A mower drives onto its dock's tongue to charge. This part takes the current from one side of the tongue; a second one faces it.

- Datum: on the carrier plate's front face, midway between its sides and 2.5 mm above half its height, level with the screws.
- Tongue: sides at ±13.5 mm, 14 mm high, tapered at its end. It comes to within 8 to 12 mm of the plate, and floats sideways to centre itself.
- Fixing: a 2.9 mm screw at 25 mm from the middle, which also holds the lead's ring terminal. Low ribs 12.3 mm apart lie above and below the part.
- A stop on the plate ends 15.5 mm from the middle and is 8 mm high. The part may rest on it.
- Current: 1.6 A at 32 V.
- About nine dockings a day, in rain and dust.
- 60,000 a year.

It has to be spring and conductor at once, and live in the rain: phosphor bronze strip, with 5 µm of nickel against corrosion.

The strip is 0.5 × 12 mm, wide enough for the ribs to keep it from turning. A 12 mm foot takes the screw, then a 72 degree bend sends a 16 mm leg forward, leaning towards the tongue. A second bend of 45 degrees makes a rounded crown, and the last 4 mm flare away to let the tongue in.

Left free, the crown would stand 12.55 mm from the middle. The stop holds it a little further out, under preload, so every contact waits in the same place.

The tongue pushes the crown to 13.5 mm, about 0.95 mm from free. The leg isn't all that bends: the 3.25 mm of foot between the screw's 5.5 mm head and the bend lifts too. At some 5.2 N/mm for the whole that is 5 N of contact force, and 5 × 16.5 / 0.5 = 165 MPa at the bend, which hard strip bears. It is cut and formed in one pass on a multi-slide.

The model, in CadQuery:

```python
"""Charging contact.

The origin is the middle of the foot's outer end, on the plate's face and 31 mm to the side of the brief's datum.
x runs towards that datum, z forward from the plate.
"""

import math
import cadquery as cq

CONTACT = (0.5, 12, 1, (12, 16, 4), (72, 45))
CONTACT_HOLE = 6
STRIP_HOLE_D = 3.2


def chord(radius, start, bend):
    """The step from end to end of an arc that sets off at the angle start and turns by bend."""
    length = 2 * radius * math.sin(math.radians(abs(bend) / 2))
    angle = math.radians(start + bend / 2)
    return length * math.cos(angle), length * math.sin(angle)


def bent(thick, wide, radius, flats, bends):
    """A strip that starts along +x on z = 0; each bend folds it up."""
    profile, heading = cq.Workplane("XZ", origin=(0, wide / 2, 0)).moveTo(0, 0), 0

    # out along the outside of the bends
    for flat, bend in zip(flats, (*bends, 0)):
        profile = profile.polarLine(flat, heading)
        if bend:
            profile = profile.tangentArcPoint(chord(radius + thick, heading, bend))
            heading += bend

    # across the tip and back along the inside
    profile = profile.polarLine(thick, heading + 90)
    for flat, bend in zip(reversed(flats), (*reversed(bends), 0)):
        profile = profile.polarLine(flat, heading + 180)
        if bend:
            profile = profile.tangentArcPoint(chord(radius, heading + 180, -bend))
            heading -= bend

    return profile.close().extrude(wide)


hole = cq.Workplane("XY").center(CONTACT_HOLE, 0).circle(STRIP_HOLE_D / 2).extrude(CONTACT[0])

result = bent(*CONTACT).cut(hole)
```
